- Carries a servo's torque from its last wheel out to the horn, and turns the angle sensor.
- Datum: the axis, z = 0 at the lower end, z up.
- Steel wheel: hub from z = 0 to 4.3; 3.73 N m at stall, without slip.
- Passing gear: leaves 5.04 mm radius from z = 4.9 to 7.7.
- Ball bearing: bore 9 mm, z = 8.3 to 11.3. Its ring must slide off by hand.
- O-ring 9 x 1 above it, then a 9.3 mm hole in the case up to z = 13.1.
- Horn above the case: 17 teeth, 90 degree V serration, 8.5 mm across the tips, about 5 mm long, M3 screw. Side load 149 N.
- Sensor shaft from below: 3.5 mm round with two flats 2.82 mm apart and a wedge tip, reaching z = 4. No play allowed.
- Rain and mud at the upper end.
- 20,000 a year.

The upper end stands in the wet and both ends need broached shapes, so I turn the shaft from free-cutting brass C360. It does not rust, and it cuts cleanly.

The foot has four flats, 7 and 6.5 mm apart, made 0.02 mm over size and pressed into the wheel. Flats carry the torque by form, and being unequal they cannot go in a quarter turn out. Above them a collar of 9.7 mm stops on the wheel and clears the passing gear by 0.19 mm. The journal is 8.99 mm, so the bearing slides.

The weakest round section is the 7 mm neck below the spline, hollowed by the M3 thread: 3,730 / 65 mm³ = 57 MPa in torsion. A 0.5 mm fillet eases the step. The neck also gives the spline's cutter room to run out.

The sensor's socket is 2.8 mm between flats, 0.02 less than the shaft, so it grips without play. A countersink of 4.2 mm leads the wedge in.

The part in build123d (millimetres):

```python
"""Output shaft."""

import math
from collections import namedtuple
from build123d import *

LEAD_IN = 0.3
Bearing = namedtuple("Bearing", "bore d width ring")
UPPER_BEARING, LOWER_BEARING = Bearing(9, 14, 3, 0.65), Bearing(7, 14, 3.5, 0.9)  # sizes 679 and 687
SHAFT_PLAY = 0.01
OUTPUT_H = 8.1
RELIEF_H = 0.3
FOOT_Z = LOWER_BEARING.width + RELIEF_H
FOOT_L = OUTPUT_H - FOOT_Z
FOOT_D, FOOT_FLATS, FOOT_PRESS = 8.6, (7, 6.5), 0.02  # four flats carry the torque; being unequal, they let it into the wheel only two ways, half a turn apart
SHAFT_D, SHAFT_L, SHAFT_TOP = UPPER_BEARING.bore - SHAFT_PLAY, 19.5, 13.6
SHOULDER_D, SHOULDER_H = 9.7, 8.1
NECK_D, NECK_L, NECK_R = 7, 0.95, 0.5
SPLINE_TEETH, SPLINE_D, SPLINE_ROOT_D, SPLINE_ANGLE = 17, 8.5, 7.1, 90  # V serration for a 17-tooth giant-scale servo horn
HORN_THREAD, HORN_THREAD_L, HORN_HOLE_L, HORN_SINK_D = 3, 7, 9, 4  # M3 horn screw
SOCKET_D, SOCKET_W, SOCKET_DEPTH, SOCKET_SINK_D = 3.6, 2.8, 4.2, 4.2  # takes the two flats of the sensor's shaft
SOCKET_PILOT_D = 2.75
SOCKET_PILOT_L = 5.7
HIGH = Align.CENTER, Align.CENTER, Align.MAX


def slope(degrees):
    return math.tan(math.radians(degrees))


def level(z):
    return Plane.XY.offset(z)


def half_section(points):
    """The (r, z) outline of a round piece, to be revolved about Z."""
    with BuildSketch(Plane.XZ) as section:
        with BuildLine():
            Polyline(*points, close=True)
        make_face()
    return section.sketch


SPLINE_Z, SPLINE_CHAMFER = SHAFT_TOP + NECK_L, (SPLINE_D - NECK_D) / 2
SHAFT_JOURNAL = [(SHOULDER_D / 2, SHOULDER_H), (SHAFT_D / 2, SHOULDER_H), (SHAFT_D / 2, SHAFT_TOP - LEAD_IN), (SHAFT_D / 2 - LEAD_IN, SHAFT_TOP)]
SHAFT_SPLINE = [(NECK_D / 2, SPLINE_Z), (SPLINE_D / 2, SPLINE_Z + SPLINE_CHAMFER), (SPLINE_D / 2, SHAFT_L - SPLINE_CHAMFER), (NECK_D / 2, SHAFT_L)]


def foot_outline(z, over):
    """The output shaft's foot, that much over the size of its socket."""
    with BuildSketch(level(z)) as foot:
        Circle((FOOT_D + over) / 2)
        Rectangle(*(flats + over for flats in FOOT_FLATS), mode=Mode.INTERSECT)
    return foot.sketch


with BuildPart() as shaft:
    extrude(foot_outline(0, FOOT_PRESS), FOOT_L)
    chamfer(shaft.edges().group_by(Axis.Z)[0], LEAD_IN)
    revolve(half_section([(0, FOOT_L), (SHOULDER_D / 2, FOOT_L), *SHAFT_JOURNAL, (NECK_D / 2, SHAFT_TOP), *SHAFT_SPLINE, (0, SHAFT_L)]), Axis.Z)
    fillet(shaft.edges().filter_by(GeomType.CIRCLE).filter_by_position(Axis.Z, SHAFT_TOP - 0.01, SHAFT_TOP + 0.01).sort_by(SortBy.RADIUS)[0], NECK_R)
    with BuildSketch(level(SPLINE_Z)):
        with PolarLocations(SPLINE_ROOT_D / 2, SPLINE_TEETH):
            half_width = SPLINE_CHAMFER * slope(SPLINE_ANGLE / 2)
            Polygon((0, 0), (SPLINE_CHAMFER, -half_width), (SPLINE_CHAMFER, half_width), align=None)
    extrude(amount=SHAFT_L - SPLINE_Z, mode=Mode.SUBTRACT)
    with Locations((0, 0, SHAFT_L)):
        CounterSinkHole(HORN_THREAD / 2, HORN_SINK_D / 2, HORN_THREAD_L, 90)
        Cylinder((HORN_THREAD - 0.5) / 2, HORN_HOLE_L, align=HIGH, mode=Mode.SUBTRACT)
    with Locations(-Plane.XY):
        CounterSinkHole(SOCKET_PILOT_D / 2, SOCKET_SINK_D / 2, SOCKET_PILOT_L, 90)
    with BuildSketch():
        Circle(SOCKET_D / 2)
        Rectangle(2 * SOCKET_D, SOCKET_W, mode=Mode.INTERSECT)
    extrude(amount=SOCKET_DEPTH, mode=Mode.SUBTRACT)

result = shaft.part
```
